This part carries the blade motor of a robotic mower up and down through the floor, and keeps the motor dry. Heights are from the face where the blade guard is screwed on, with four screws on a 60 mm circle. The motor is 57 mm across and 52 mm long, shaft down, its face at 13 mm, with a 22 mm pilot and four M4 holes on a 40 mm circle. An 8 × 22 × 7 mm lip seal goes below it.

Two 8 mm rods stand 80 mm behind the shaft at ±38 mm, with a lead screw between them whose nut has a 22 mm flange. The rods are free over 96 mm, and 60 mm of travel is needed. At the lowest cut the fixed base plate's top is at 103 mm, its opening 78 mm wide. A 6 × 3 mm magnet in the cup, 50 mm to the left of the shaft, then lies over the home switch, a Hall sensor on that plate whose board has its top at 112 mm. A stone can push the guard back with 150 N, 35 mm below datum. Wet underneath. Make 20,000 a year.

Travel sets the guides: 96 mm of free rod less 60 mm leaves sleeves 36 mm long, with a bronze bush in each end, 28 mm between centres. The 150 N push acts 157 mm below their middle and makes 23.6 N m. With the push itself added, each lower bush takes about 460 N.

The cup must carry that as one piece, so I mould it in 30% glass-filled nylon with 3 mm walls. Two webs run along the cup's sides to the sleeves. They are 35 mm deep and 2.8 mm thick, so bending stays near 20 MPa. At the lowest cut they hang 0.5 mm above the base plate and land on it if a knock tips the cup.

The bush seats are 12.2 mm, loose on purpose. The bushes are bonded on a two-pin jig, which makes them parallel as long as each moulded seat lies within 0.1 mm of its place.

The cup is closed below except for the shaft and screw holes. It has a seat for the lip seal and a 5 mm skirt round the shaft to keep grass off it. The motor's four screws pass through the wet floor, so each needs a nylon sealing washer under its head. The nut sits on the top plate between the sleeves.

The model, in CadQuery:

```python
"""Motor cup, drawn at mid travel with z = 0 on the ground: the blade guard's face, from which the brief counts heights, is at z = 80. The shaft is on the z axis, and +x points to the rear."""

import math
import cadquery as cq

WALL = 3
DRAFT, FINE_DRAFT = 1, 0.6  # degrees on walls; on bosses, ribs and bores
BOSS, PILOT, CLEAR = 8, 3.1, 4.4  # 3.9 thread-forming screw
SMALL_BOSS = 6
SMALL_PILOT = 2.3
MAGNET_D, MAGNET_H, MAGNET_SEAT = 6, 3, 6.15  # glued in
BONDED_SEAT = 12.2
SIDES = (-1, 1)
LIFT = 30
SHIELD_PCD = 60
CUP_D = 72
CUP_Z = (80, 200)
MOTOR_Z = 93
MOTOR_PCD = 40
BASE_Z = 150
SCREW_X = 80
NUT_PCD = 16
RODS = (SCREW_X, 38)
SLEEVE_Z = (184, 220)
RIB_T, ROOT_R = 2.8, 1.5  # the webs' thickness and radius at their roots
WEB_Y, WEB_END, WEB_GAP = 36.5, -28, 0.5  # the cup's webs; at the lowest cut they stand so far over the base
HOME_MAGNET = (0, -50)


def slope(degrees):
    return math.tan(math.radians(degrees))


def ring(diameter, count, start=0):
    return [(diameter / 2 * math.cos(a), diameter / 2 * math.sin(a)) for a in (math.radians(start + 360 * k / count) for k in range(count))]


def peg(d, z0, z1, at=(0, 0), draft=FINE_DRAFT):
    """A round boss or core pin, d across at z0, that narrows toward z1 (and widens, with a negative draft)."""
    end = d / 2 - abs(z1 - z0) * slope(draft)
    return spun([(0, z0), (d / 2, z0), (end, z1), (0, z1)], at)


def seat(d, z0, z1, at=(0, 0), lead=0.4, draft=0):
    """A hole from its mouth at z0 to z1, with a lead-in. It is d across at z1, and parallel unless it has draft."""
    way = math.copysign(1, z1 - z0)
    mouth = d / 2 + (abs(z1 - z0) - lead) * slope(draft)
    return spun([(0, z0), (mouth + lead, z0), (mouth, z0 + way * lead), (d / 2, z1), (0, z1)], at)


def pilot(d, z0, z1, at=(0, 0)):
    """The cored hole for a thread-forming screw, d across at its mouth."""
    return seat(d - 2 * abs(z1 - z0) * slope(FINE_DRAFT), z0, z1, at, draft=FINE_DRAFT)


def spun(profile, at=(0, 0)):
    """A profile of (r, z) points turned about an upright axis."""
    return cq.Workplane("XZ").polyline(profile).close().revolve(360, (0, 0, 0), (0, 1, 0)).translate((at[0], at[1], 0))


def outline(points, radii, z, inset=0.0):
    """A closed outline at height z, counter-clockwise, with a radius for each corner, moved in by inset."""
    corners, arcs = [cq.Vector(x, y, z) for x, y in points], []
    for k, radius in enumerate(radii):
        a = (corners[k] - corners[k - 1]).normalized()
        b = (corners[(k + 1) % len(corners)] - corners[k]).normalized()
        turn = math.atan2(a.cross(b).z, a.dot(b))
        left = cq.Vector(-a.y - b.y, a.x + b.x, 0).normalized()
        p = corners[k] + left * (inset / math.cos(turn / 2))
        radius -= math.copysign(1, turn) * inset
        reach = radius * abs(math.tan(turn / 2))
        bulge = math.copysign(radius, turn) * (1 / math.cos(turn / 2) - 1)
        arcs.append((p - a * reach, p + left * bulge, p + b * reach))
    edges = []
    for (start, middle, end), following in zip(arcs, arcs[1:] + arcs[:1]):
        edges.append(cq.Edge.makeThreePointArc(start, middle, end))
        edges.append(cq.Edge.makeLine(end, following[0]))
    return cq.Wire.assembleEdges(edges)


def pad(size, z0, z1, at=(0, 0)):
    """A rectangle about a centre, drawn in toward z1."""
    return cq.Workplane("XY", origin=(at[0], at[1], z0)).rect(*size).extrude(z1 - z0, taper=DRAFT)


def root_rib(side, z0, z1):
    """A rib along x with a side view of (x, z) points. It stands with round roots on a face at z0, and thins toward z1."""
    wide = RIB_T / 2 + ROOT_R + 0.5
    half = [(wide, z0 - math.copysign(1, z1 - z0)), (wide, z0), (RIB_T / 2, z0), (RIB_T / 2 - abs(z1 - z0) * slope(FINE_DRAFT), z1)]
    roots = cq.selectors.BoxSelector((-1, -RIB_T / 2 - 0.1, z0 - 0.1), (1, RIB_T / 2 + 0.1, z0 + 0.1))
    rib = (
        cq.Workplane("YZ", origin=(-100, 0, 0))
        .polyline(half + [(-y, z) for y, z in reversed(half)])
        .close()
        .extrude(200)
        .edges(roots)
        .fillet(ROOT_R)
    )
    return rib.intersect(cq.Workplane("XZ", origin=(0, 100, 0)).polyline(side).close().extrude(200))


low, top = CUP_Z
rods, nut = [(RODS[0], s * RODS[1]) for s in SIDES], [(SCREW_X, s * NUT_PCD / 2) for s in SIDES]
half = [(SCREW_X + 13, RODS[1] + 10), (50, RODS[1] + 10), (8, 58), (-10, 58), (-44, 30)]
foot = BASE_Z + WALL + LIFT + WEB_GAP
web = [(WEB_END, top), (WEB_END + 1, foot), (SCREW_X - 18, foot), (SCREW_X - 7, SLEEVE_Z[0] + 1), (SCREW_X - 7, SLEEVE_Z[1] - 1), (30, SLEEVE_Z[1] - 1)]

plate = half + [(x, -y) for x, y in reversed(half)]
radii = [10, 10, 10, 10, 28, 28, 10, 10, 10, 10]
cup = peg(CUP_D, low, top - 1, draft=-FINE_DRAFT)
cup = cup.union(cq.Workplane(obj=cq.Solid.makeLoft([outline(plate, radii, top), outline(plate, radii, top - WALL, WALL * slope(DRAFT))], True)))
for at in rods:
    for z in SLEEVE_Z:
        cup = cup.union(peg(17, z, top - 1.5, at, -FINE_DRAFT))
for at in nut:
    cup = cup.union(peg(SMALL_BOSS, top - 9, top - 1, at, -FINE_DRAFT))
cup = cup.union(peg(MAGNET_D + 3.6, top - 1, top - 4.5, HOME_MAGNET))

for x, y in rods:  # a rib from each sleeve to the nut, and a deep web along the cup's wall, which lands on the base before a knock can tip the plate onto the home switch
    cup = cup.union(pad((2.2, RODS[1] - 10), top - 1, top - 8, (x, y / 2 + math.copysign(5, y))))
    for z0, z1 in ((top, SLEEVE_Z[1]), (top - WALL, foot)):
        cup = cup.union(root_rib(web, z0, z1).translate((0, math.copysign(WEB_Y, y), 0)))
cup = cup.union(pad((CUP_D / 2, 2 * WEB_Y), top - 1.5, foot))  # fills the sharp wedges between the webs and the wall
cup = cup.union(peg(27, low + 1, low - 5).cut(peg(23.4, low - 6, low + 2)))  # skirt that keeps grass off the seal
cup = cup.cut(peg(CUP_D - 2 * WALL, low + WALL, top + 30, draft=-FINE_DRAFT))

cup = cup.union(peg(27.5, MOTOR_Z - 0.5, low + 1, draft=-FINE_DRAFT))
for at in ring(MOTOR_PCD, 4):
    cup = cup.union(peg(9, MOTOR_Z, low + 1, at, -FINE_DRAFT))
for at in ring(SHIELD_PCD, 4, 45):
    cup = cup.union(peg(BOSS, MOTOR_Z - 0.5, low + 1, at, -FINE_DRAFT))

# lip seal and the motor's pilot
cup = cup.cut(seat(22.3, MOTOR_Z - 0.5, MOTOR_Z - 2.6, draft=FINE_DRAFT))
cup = cup.cut(seat(22, MOTOR_Z - 2.5, low + WALL, lead=0.1))
cup = cup.cut(peg(10, low - 1, low + 4, draft=0))
for at in ring(MOTOR_PCD, 4):
    cup = cup.cut(peg(CLEAR + 0.2, MOTOR_Z + 1, low - 1, at))
for at in ring(SHIELD_PCD, 4, 45):
    cup = cup.cut(pilot(PILOT, low, low + 10.5, at))
for at in nut:
    cup = cup.cut(pilot(SMALL_PILOT, top, top - 10, at))

for at in rods:  # a seat for a bush at each end
    cup = cup.cut(seat(BONDED_SEAT, SLEEVE_Z[0], SLEEVE_Z[0] + 8, at))
    cup = cup.cut(seat(BONDED_SEAT, SLEEVE_Z[1], SLEEVE_Z[1] - 8, at))
    cup = cup.cut(peg(11, SLEEVE_Z[0], SLEEVE_Z[1], at))
cup = cup.cut(peg(10.4, top + 1, top - 10, (SCREW_X, 0)))
cup = cup.cut(seat(MAGNET_SEAT, top, top - MAGNET_H, HOME_MAGNET, 0.3))

result = cup
```
